A strap guide on a dispenser cart swings on a fixed pivot that stands out level from a square steel post. Design that pivot, 600 a year. Distances run forward from the post's front face. The post is 38.1 mm deep, with 19.45 mm holes through both walls, and only its rear side may be welded. The guide's two cheeks have 19.85 mm holes and span 40 to 84 mm; a collar with a 19.45 mm bore clamps between them. A torsion spring, 22 mm inside, surrounds the pivot between post and guide. Its tail hooks on a 4 mm spring pin, 25 mm long, that must lie level across the pivot at 9 mm. The strap can load the guide with 100 N at 62 mm. The cart stands outdoors and its frame is powder coated.

Stock 19.05 mm round bar fits the holes with 0.4 mm of play in the post and 0.8 mm in the cheeks, so its outside needs no turning. S235 welds readily to the post. With that play the front wall may not support the bar, so the rear weld can carry the strap's 100 N alone, at 62 + 38 = 100 mm. That is 10 N m, or 15 MPa in this bar, so strength doesn't decide the size.

The stub is 151 mm long. It stands 4 mm out behind the post as a ledge for the weld, and ends 109 mm ahead of the front face, 25 mm past the guide. Both ends have 2 mm chamfers, which lead it through the post and the guide onto it.

A 4 mm cross hole, 51 mm from the rear end, puts the spring pin 9 mm ahead of the post. The bar is turned to the level position before welding. Its running length is masked during coating, so the guide swings on bare steel. Outdoors that would rust, so it is greased before the guide goes on, and again whenever it runs dry.

The model, in CadQuery:

```python
"""Guide stub.

z runs forward from the stub's rear end, which lies 42.1 mm behind the post's front face.
POST_Y, POST_BACK and ANCHOR_Y are places on the cart, counted rearward.
"""

import cadquery as cq

IN = 25.4
STUB_EDGE = 2
POST = 1.5 * IN
POST_Y = 430
POST_BACK = POST_Y + POST
WELD_STUB = 4
ROLL_PIN_D = 4
STUB_D = 0.75 * IN
STUB_L = 151
ANCHOR_Y = POST_Y - 9  # the spring pin, 9 mm ahead of the post's front face
d = STUB_D
length = STUB_L
edge = STUB_EDGE
holes = [POST_BACK + WELD_STUB - ANCHOR_Y]
hole_d = ROLL_PIN_D

rod = cq.Workplane("XY").circle(d / 2).extrude(length).edges("%CIRCLE").chamfer(edge)
pins = (
    cq.Workplane("XZ")
    .pushPoints([(0, z) for z in holes])
    .circle(hole_d / 2)
    .extrude(d, both=True)
)

result = rod.cut(pins)
```
